A shelf of up to 600 kg rests on the round aluminium deck of our robot. We want a soft, grippy surface there, in four equal pieces.

From the deck's centre, a raised disc 3.4 mm thick ends at a radius of 207 mm, and the deck's edge is at 344 mm. The fixed covers outside it stand 4 mm above the deck's surface. The shelf's flat steel underside may touch neither disc nor covers. Eight M8 threads for fixtures, evenly spaced on a 250 mm radius, must stay usable.

A hard stop pushes the shelf sideways with 1.3 kN. Dust and the odd oil drip occur. 4,000 pieces a year.

Height comes first: the pad must stand above covers that are 4 mm proud. At 6 mm it keeps 2 mm in hand. Pressure is tiny, 5,900 N over about 200,000 mm² of four pads, or 0.03 MPa, so the rubber hardly sinks.

A flat shape in sheet rubber suits a steel-rule die, which is cheap and cuts outline and holes in one stroke. NBR tolerates the oil. The stop needs a friction of 1.3 / 5.9 = 0.22, modest for dry rubber on steel. An odd drip does little harm: if a tenth of the surface were oiled and gave no grip at all, the rest would need 0.22 / 0.9 = 0.24. But a film of oil or dust over all four pads can bring the friction below 0.22, and the shelf could then slide in a hard stop. The pads must therefore be wiped clean regularly, and after any oil spill before the robot lifts another shelf.

Each pad is a quarter ring from 213 to 337 mm radius, clear of the disc and the deck's edge, with 11 mm between neighbours. Two 13 mm holes leave the fixture threads open. There is a shallow notch in the inner edge. Bonding holds the pad without screw heads under the shelf.

CAD program (build123d, mm):

```python
"""Deck pad."""

import math
from build123d import *

DOWN = (Align.CENTER, Align.CENTER, Align.MAX)


def polar(radius, angle, centre=(0, 0)):
    return centre[0] + radius * math.cos(math.radians(angle)), centre[1] + radius * math.sin(math.radians(angle))


def circle_of(radius, count, start=0, centre=(0, 0)):
    return [polar(radius, start + 360 * k / count, centre) for k in range(count)]


DECK_R = 344
PAD_R, PAD_T, PAD_GAP, PAD_SEAM, PAD_NOTCH_R = (213, 337), 6, 11, -18, 226
DECK_HOLE_R, PAD_HOLE = 250, 13
DECK_HOLES = circle_of(DECK_HOLE_R, 8)  # M8, for fixtures


def holes(points, diameter, depth=200, on=Plane.XY.offset(100)):
    """Holes down from a face; through a plate if no face is named."""
    with Locations(on), Locations(*points):
        Cylinder(diameter / 2, depth, align=DOWN, mode=Mode.SUBTRACT)


with BuildPart() as part:
    with BuildSketch():
        Circle(PAD_R[1])
        Circle(PAD_R[0], mode=Mode.SUBTRACT)
        with BuildSketch(mode=Mode.SUBTRACT):
            Circle(PAD_NOTCH_R)
            Polygon((0, 0), polar(DECK_R, 2 * PAD_SEAM), polar(DECK_R, -PAD_SEAM), align=None, mode=Mode.INTERSECT)
        with Locations(Rot(0, 0, PAD_SEAM) * Pos(PAD_GAP / 2, PAD_GAP / 2)):
            Rectangle(DECK_R, DECK_R, align=Align.MIN, mode=Mode.INTERSECT)
    extrude(amount=PAD_T)
    holes(DECK_HOLES[:2], PAD_HOLE)

result = part.part
```
